A 5C collet must not turn in its spindle while the operator screws the draw tube onto it. Please design the small key that stops it.

It sits in a plain 4 mm radial hole through the spindle wall and has to stay there for good. Measured from the spindle axis, the collet bore's wall is at radius 15.9 and an oil groove crosses over the hole with its floor at radius 23.5; the key must stay below that. The collet's keyway is 3.2 mm wide and slides over the key lengthwise at every collet change. The key may stand up to 1.5 mm into the bore.

Allow 5 N·m on the collet. The place is oily and sees fine chips. 1,500 a year.

Collets slide over this key for years, so it is O1 tool steel, turned, hardened and ground.

A round stepped pin suits the round hole and needs no angular setting. The body is 4.02 mm, a 0.02 mm press in the 4 mm hole. The tip is 3 mm, which leaves 0.2 mm in the keyway. With its tip at radius 14.6 the key stands 1.3 mm into the bore, and the 1.6 mm long tip puts the step just inside the wall, where the collet cannot catch it. At 8.5 mm long, the key ends at radius 23.1, under the oil groove.

5 N·m at a radius of 15.2 mm is 330 N. Over the 3 mm tip that is 47 MPa in shear. The lower edge of the body is chamfered 0.3 mm to start the press.

CAD program (build123d, mm):

```python
"""Collet key. z runs outward from the end of its tip, which sits 14.6 mm from the spindle axis."""

from build123d import *

LIGHT = 0.02
COLLET_KEY_W = 3
COLLET_KEY_D = 4
COLLET_KEY_L = 8.5


def nearest(shapes, *points):
    return [min(shapes, key=lambda shape: shape.distance_to(point)) for point in points]


def outline(*corners):
    """A face from its corners (u, v) or (u, v, radius)."""
    with BuildSketch() as sketch:
        with BuildLine():
            Polyline(*[corner[:2] for corner in corners], close=True)
        make_face()
        for u, v, radius in (corner for corner in corners if corner[2:]):
            fillet(nearest(sketch.vertices(), (u, v)), radius)
    return sketch.face()


def half_section(*corners):
    """The half section of a round piece from its corners (diameter, z) or (diameter, z, chamfer)."""
    with BuildSketch() as sketch:
        add(outline(*[(corner[0] / 2, corner[1]) for corner in corners]))
        for d, z, size in (corner for corner in corners if corner[2:]):
            chamfer(nearest(sketch.vertices(), (d / 2, z)), size)
    return Plane.XZ * sketch.face()


d = COLLET_KEY_D + LIGHT
with BuildPart() as key:
    revolve(half_section((0, 0), (COLLET_KEY_W, 0, 0.2), (COLLET_KEY_W, 1.6), (d, 1.6, 0.3), (d, COLLET_KEY_L), (0, COLLET_KEY_L)))

result = key.part
```
